Four posts carry the removable load deck of a mobile robot. At each post the deck needs a foot that takes the load and finds its place when a hoist lowers it, perhaps 4 mm off.

Datum: the middle of the post's top face, which is 40 mm square and flat.

- A screw head stands up there as a spigot, 18 mm across and 12 high.
- The deck plate's underside lies 48 mm above the datum.
- Two deck ribs, 4 mm thick, pass on adjacent sides with their near faces 20 mm from the axis. They should be tied to the foot.

Worst load, with the pallet off centre in a stop: 4.8 kN down, and 330 N sideways. Indoors. 600 a year.

The load is plain compression over a short height, so a piece of solid square bar does it: S235, 40 x 40 mm, sawn to 48. It covers the post's whole top, and its sides lie against both ribs, where it is welded, as it is to the deck plate.

From below it has a 19 mm hole, 16 deep, for the 18 mm spigot. That is 0.5 mm of play a side, and 4 mm over the head, so the load always rests on the post's face and never on the screw.

The hole's mouth is countersunk at 90 degrees to 27 mm. A deck that comes down up to 4.5 mm off is led in by the cone.

At the mouth 1600 - 573 = 1027 mm² is left, so 4.8 kN makes 4.7 MPa. Sawing, drilling and countersinking are all the work there is.

CAD program (CadQuery, mm):

```python
"""Deck block."""

import cadquery as cq

RIM_Z = 222
DECK_TOP = 275
POST = 40
DECK_T = 5
DECK_Z = DECK_TOP - DECK_T
SPIGOT_HOLE = 19
SPIGOT_DEPTH = 16
SPIGOT_MOUTH = 27


def make_deck_block():
    # it stands on a post, and its funnel finds the spigot there; drawn upside down
    return (
        cq.Workplane("XY")
        .rect(POST, POST)
        .extrude(-(DECK_Z - RIM_Z))
        .faces(">Z")
        .workplane(origin=(0, 0, 0))
        .cskHole(SPIGOT_HOLE, SPIGOT_MOUTH, 90, depth=SPIGOT_DEPTH)
    )


result = make_deck_block()
```
